This cover closes the motor end of an oil-filled hydraulic power unit, which lies on its side in sea water with its oil 0.7 bar above the water outside. The can has a 224 mm bore, a 250 mm outside and six M5 threads, 10 deep, on a radius of 118.5 mm, the first 30° from the upward line; measured from the can's axis, a 24 V connector M12 × 1.5 sits 45 mm below and a 500 V connector M14 × 1.5 sits 45 mm above, each needing 9 mm of thread. Trapped air must be let out at the top through an M8 × 1 taper plug (the can has a bleed of its own on top, for air that lies higher), the housing must be earthed inside by an M4 screw, and the leads are joined before the cover goes on, so it can't be turned; ten are made a year.

A round cover for ten units a year is turned from 6061 and anodised. The flange is 250 mm across and 15 thick. The spigot is 223.85 mm across and 14 long, with a groove 4.2 wide and 2.5 deep for a 3 mm O-ring. It pushes straight in, so the leads don't twist.

Oil pressure lifts it with 0.07 × π/4 × 224² = 2.8 kN, or 460 N on each of six countersunk M5 screws: 32 MPa. Pressure doesn't set the thickness; the connectors' threads and the O-ring groove need it.

The connector holes run through the full 29 mm. Their different threads keep the two voltages apart. The bleed hole is 95 mm above the axis, inside the O-ring; air trapped higher up leaves by the bleed on top of the can. The earth screw's thread is in the inner face beside the 500 V connector, so the green core stays short. Anodising insulates, so this thread and a seat 10 mm across round it must be masked before the cover is anodised; they lie in oil and don't corrode.

The part in build123d (millimetres):

```python
"""Power unit lid. The can's axis is z, which points into the can from the flange's seat at z = 0; x points up when the lid is fitted."""

import math
from build123d import *

PITCH = {3: 0.5, 4: 0.7, 5: 0.8, 6: 1, 8: 1.25, 10: 1.5, 12: 1.75, 16: 2}  # ISO 261 coarse
CLEAR = {3: 3.4, 4: 4.5, 5: 5.5, 6: 6.6, 8: 9, 10: 11, 12: 13.5}  # ISO 273 medium
SLIP = 0.05  # step of clearance; this wide spigot has three of them taken off its diameter
EARTH_REACH = 6
GLAND_DEPTH = 2.5
GLAND_WIDTH = 4.2
PLUG_THREAD = 14
PLUG_PITCH = 1.5
PLUG_REACH = 9
LOW_SHELL = 12
ELBOW_THREAD = 8
ELBOW_PITCH = 1
ELBOW_REACH = 5.5
NZ = (0, 0, -1)
BOTH = (-1, 1)
CAN_D = 250
CAN_BORE = 224
LID_T = 15
LID_SPIGOT, LID_SCREW_R, LID_BLEED_R = 14, 118.5, 95  # a lid goes on without turning, after its leads are joined
LID_PLUG = 45


def polar(r, angle):
    return r * math.cos(math.radians(angle)), r * math.sin(math.radians(angle))


def at(point, out, x=None):
    """A place on a face: its z points out of the work."""
    return Plane(origin=point, x_dir=x, z_dir=out).location


def outline(*corners):
    """A sketch through corners (u, v); a third number rounds that corner, or chamfers it if it is negative."""
    with BuildSketch(mode=Mode.PRIVATE) as s:
        Polygon(*[c[:2] for c in corners], align=None)
        for u, v, size in (c for c in corners if len(c) == 3):
            corner = s.vertices().sort_by_distance((u, v, 0))[0]
            fillet(corner, size) if size > 0 else chamfer(corner, -size)
    return s.sketch


def turned(*profile, mode=Mode.ADD):
    """Revolves a half section of (diameter, z) about z; a third number as in outline."""
    revolve(Plane.XZ * outline(*[(p[0] / 2, *p[1:]) for p in profile]), Axis.Z, mode=mode)


def drilled(places, d, depth, above=0):
    with Locations(*[p * Pos(0, 0, above) for p in places]):
        Cylinder(d / 2, depth + above, align=(Align.CENTER, Align.CENTER, Align.MAX), mode=Mode.SUBTRACT)


def tapped(places, d, reach, pitch=None, pilot=None):
    """A thread for a screw that goes in by reach, and the core hole under it."""
    pitch = pitch or PITCH[d]
    drilled(places, d, reach + 2 * pitch)
    drilled(places, round(d - pitch, 1), pilot or reach + 5 * pitch)


def countersunk(places, d, depth):
    """For ISO 10642."""
    drilled(places, CLEAR[d], depth)
    with Locations(*places):
        Cone(CLEAR[d] / 2, 1.12 * d, 1.12 * d - CLEAR[d] / 2, align=(Align.CENTER, Align.CENTER, Align.MAX), mode=Mode.SUBTRACT)


def groove(d, z, way, depth=GLAND_DEPTH, width=GLAND_WIDTH):
    """Profile corners of an O-ring groove centred on z, for a profile that runs along way; a negative depth lies in a bore."""
    return [(d, z - way * width / 2), (d - 2 * depth, z - way * width / 2), (d - 2 * depth, z + way * width / 2), (d, z + way * width / 2)]


CAN_SCREWS = [at((*polar(LID_SCREW_R, a), -LID_T), NZ) for a in range(30, 360, 60)]
LID_PLUGS, LID_EARTH, LID_BLEED = [at((s * LID_PLUG, 0, -LID_T), NZ) for s in BOTH], Pos(LID_PLUG - 15, 20, LID_SPIGOT), at((LID_BLEED_R, 0, -LID_T), NZ)


def can_cover():
    spigot = CAN_BORE - 3 * SLIP
    turned((0, -LID_T), (CAN_D, -LID_T, -0.5), (CAN_D, 0, -1), (spigot, 0), *groove(spigot, LID_SPIGOT / 2, 1), (spigot, LID_SPIGOT, -1), (0, LID_SPIGOT))
    countersunk(CAN_SCREWS, 5, LID_T)


shell = LOW_SHELL

with BuildPart() as p:
    can_cover()
    for place, d in zip(LID_PLUGS, (shell, PLUG_THREAD)):
        tapped([place], d, PLUG_REACH, PLUG_PITCH, LID_T + LID_SPIGOT)
    tapped([LID_BLEED], ELBOW_THREAD, ELBOW_REACH + 2, ELBOW_PITCH, LID_T + LID_SPIGOT)
    tapped([LID_EARTH], 4, EARTH_REACH)

result = p.part
```
